The 3 mm carbon floor of a small quadcopter is weakened at its nose by slots for the camera's side plates, and the nose takes knocks in a crash. This piece backs it up from below.
- Coordinates are x, y in mm from the floor's centre, nose toward +y; both sides are alike.
- M3 screws of two roof posts pass at (±16.3, 86.5). At full thrust each post presses down with 18 N.
- The floor's edge runs through (4, 100.5), (10, 102.5), (16, 98.5), (20, 91) and (20.6, 84), with rounded corners. Nothing may stick out past it.
- The slots to back up lie at x ±10.75, from y 91 to 97. The tabs in them end flush with the floor's underside.
- A floor window that ends at y 80 stays open.
- Outdoor use, low mass, 2,000 a year.

I rout this piece from 2 mm carbon-fibre laminate, so it bends with the carbon floor and adds little mass. Its front and sides follow the floor's edge, so nothing catches in a crash.

Two 3.2 mm holes at (±16.3, 86.5) take the posts' screws, which clamp the piece flat. Together with the floor they then have 5 mm of laminate under each post.

Solid strips run under both camera slots and close them from below, so a tab cannot be driven through. Between these strips and the centre rib are two windows, which save mass. The rear edge lies at y 79 at the sides and steps forward to about y 84 on the centre line, which leaves the floor's window open.

The model, in CadQuery:

```python
"""Nose doubler."""

import cadquery as cq

DOUBLER_T = 2
M3_HOLE = 3.2
NOSE_POST = (16.3, 86.5)
CORNER_R = 2
MIDDLE_EDGE = [(4, 100.5, 6), (10, 102.5, 4), (16, 98.5, 8), (20, 91, 8), (20.6, 84, 4), (16.3, 79.5), (17, 39.5, 4), (24.8, 30), (25, 24.5), (20, 18.5), (20, 13),
               (17.2, 9), (17.2, -9), (20, -13), (20, -18.5), (25, -24.5), (24.8, -30), (19.3, -39, 4), (19.3, -51), (13, -56), (12.5, -70), (19, -75), (19.3, -81),
               (14.7, -85), (14.7, -99.5), (9, -102.5), (4, -100.3)]
NOSE_DOUBLER_EDGE = [*MIDDLE_EDGE[:5], (16, 79, 3), (10, 79), (0, 84.5, 3)]
DOUBLER_WINDOW = [(1.2, 88.5), (9.5, 85), (7.5, 93), (1.2, 96)]


def rounded(corners, radius=CORNER_R):
    """A plate through corners (x, y) or (x, y, radius)."""
    body = cq.Workplane("XY").polyline([c[:2] for c in corners]).close().extrude(DOUBLER_T)
    for x, y, *r in corners:
        corner = cq.selectors.NearestToPointSelector((x, y, DOUBLER_T / 2))
        body = body.edges("|Z").edges(corner).fillet(r[0] if r else radius)
    return body


def other_side(corners):
    return [(-x, *rest) for x, *rest in reversed(corners) if x]


def both_sides(half):
    return [*half, *other_side(half)]


def pair(x, y):
    return [(x, y), (-x, y)]


plate = rounded(both_sides(NOSE_DOUBLER_EDGE))
for window in (DOUBLER_WINDOW, other_side(DOUBLER_WINDOW)):
    plate = plate.cut(rounded(window, 1.3))

result = (
    plate.faces(">Z")
    .workplane(origin=(0, 0, 0))
    .pushPoints(pair(*NOSE_POST))
    .hole(M3_HOLE)
)
```
